Please design the pivot on which one folding propeller blade turns. Count heights from the motor side of the propeller's hub.

The aluminium hub is 8.5 thick with a 10 mm bore; from 7.5 up, that bore widens to 20.5 for a spring. Above it come a washer, the blade's root, 14 thick with a 10.05 bore, and another washer. The inner face of a closing plate is at 24.55. It offers a 10 mm bore, 3 deep, and beyond that a hole for an M6 screw, which must hold the plate down.

Nothing may reach more than 3 mm below the hub, where a fan cover turns with it.

The blade pulls sideways with 3.0 kN at full speed and swings only when it folds or spreads. Expect rain. With twelve to an aircraft, we need 1,200 a year.

The pin takes 3.0 kN across two shear planes. It is a small round piece in large numbers, so it is turned complete from 303 stainless, which cuts freely and hardly rusts in rain.

The first 7 mm is 10.04 across and presses into the hub. Above that it is 9.97, so the blade turns freely and the plate slips on. The pin ends at 27.55, the full 3 mm into the plate. Both ends are then supported.

An M6 thread, 9.5 deep, takes the plate's screw. It also makes the upper shear plane the weak one: 1,500 N / 50 mm² = 30 MPa, which is low for this steel.

A head 15 across and 2 thick bears on the hub's underside. The M6 screw clamps the plate onto the pin's end, which meets the floor of the plate's bore. The spring then pushes the plate away from the hub, and the head keeps that pull from drawing the pin out of its press fit. The head leaves 1 mm of the permitted room free.

The part in CadQuery (millimetres):

```python
"""Blade bush."""

import cadquery as cq

PITCH = {2.5: 0.45, 3: 0.5, 4: 0.7, 5: 0.8, 6: 1}
CLAMP_T = 8.5
ROOT_T = 14
WASHER_T = 1
BUSH_D = 10
BUSH_HEAD = (15, 2)
BUSH_SEAT = 3
BUSH_THREAD = 9.5
ROOT_PLAY = 0.05
DISC_RECESS = (20.5, 1)
CLAMP_GAP = ROOT_T + 2 * WASHER_T + ROOT_PLAY


def blind_threads(body, m, depth):
    return (
        body
        .faces(">Z").workplane().hole(m, depth)
        .faces(">Z").workplane().hole(m - PITCH[m], depth + 3 * PITCH[m])
    )


def about_z(profile):
    return (
        cq.Workplane("XZ")
        .polyline([(d / 2, a) for a, d in profile])
        .close()
        .revolve(360, (0, 0), (0, 1))
    )


BUSH_TOP = CLAMP_T + CLAMP_GAP + BUSH_SEAT
BUSH_PRESS = BUSH_D + 0.04
BUSH_RUN = BUSH_D - 0.03
BUSH_STEP = CLAMP_T - DISC_RECESS[1] - 0.5
BUSH_OUT = [
    (BUSH_TOP, BUSH_RUN - 1),
    (BUSH_TOP - 0.5, BUSH_RUN),
    (BUSH_STEP + 0.5, BUSH_RUN),
    (BUSH_STEP, BUSH_PRESS),
    (0, BUSH_PRESS),
    (0, BUSH_HEAD[0]),
    (-BUSH_HEAD[1], BUSH_HEAD[0]),
]

bush = about_z([(BUSH_TOP, 0), *BUSH_OUT, (-BUSH_HEAD[1], 0)])
result = blind_threads(bush, 6, BUSH_THREAD)
```
